- The dark pane in a robot's face. Red LEDs must show through it; the board behind must not.
- Datum: the head's centre; front is −y, z is up.
- It sits behind a shell whose inside is an ellipsoid of revolution, 123 in radius and 129 in half height.
- The shell's opening runs from z = −46 to 76, and is widest, x = ±106, at z = 12.
- Above: a rib inside the shell starts at z = 82. Below: another ends at z = −82.
- Sides: the ears' round spigots, 60 across, lie on the x axis from x = 105 outward.
- The LED board is 140 × 70, 74 ahead of the datum.
- Fingers and wet cloths touch it; no other load. 120 a year.

The pane has to follow the shell closely, or the bond line would show through the opening. I vacuum-form smoked acrylic: it lets the red LEDs through, hides the unlit board and takes a gloss.

It is 2 mm thick, and its outside lies 0.2 mm inside the shell, for the adhesive. I don't trim it to the opening's outline. Straight cuts are cheaper, and the shell hides the overlap. It runs from z = −53 to 81, so it laps the opening by 7 mm below and 5 mm above, and stays 1 mm under the upper rib.

At the sides it ends 34 mm ahead of the centre. That clears the ears' spigots, which reach 30 mm, by 4 mm, and still gives a broad bonding margin beyond the opening.

The model, in CadQuery:

```python
"""Visor. The origin lies 1368 below the head's centre, which is at z = HEAD_Z."""

import cadquery as cq

WALL = 3
BOND = 0.2  # adhesive between two pieces
HEAD_R = 126
HEAD_HALF = 132
HEAD_Z = 1368
VISOR_T, VISOR_SPAN, VISOR_BACK = 2, (1315, 1449), 34


def room(x, y, z):
    """A box between two values on each axis."""
    return cq.Workplane("XY", origin=(x[0], y[0], z[0])).box(
        x[1] - x[0], y[1] - y[0], z[1] - z[0], centered=False
    )


def front_room(z0, z1, back, half=400):
    return room((-half, half), (-400, -back), (z0, z1))


def skull(inset=0):
    return (
        cq.Workplane("YZ", origin=(0, 0, HEAD_Z))
        .moveTo(0, -(HEAD_HALF - inset))
        .ellipseArc(HEAD_R - inset, HEAD_HALF - inset, -90, 90)
        .close()
        .revolve(360, (0, 0, 0), (0, 1, 0))
    )


result = (
    skull(WALL + BOND)
    .intersect(front_room(*VISOR_SPAN, VISOR_BACK))
    .cut(skull(WALL + BOND + VISOR_T))
)
```
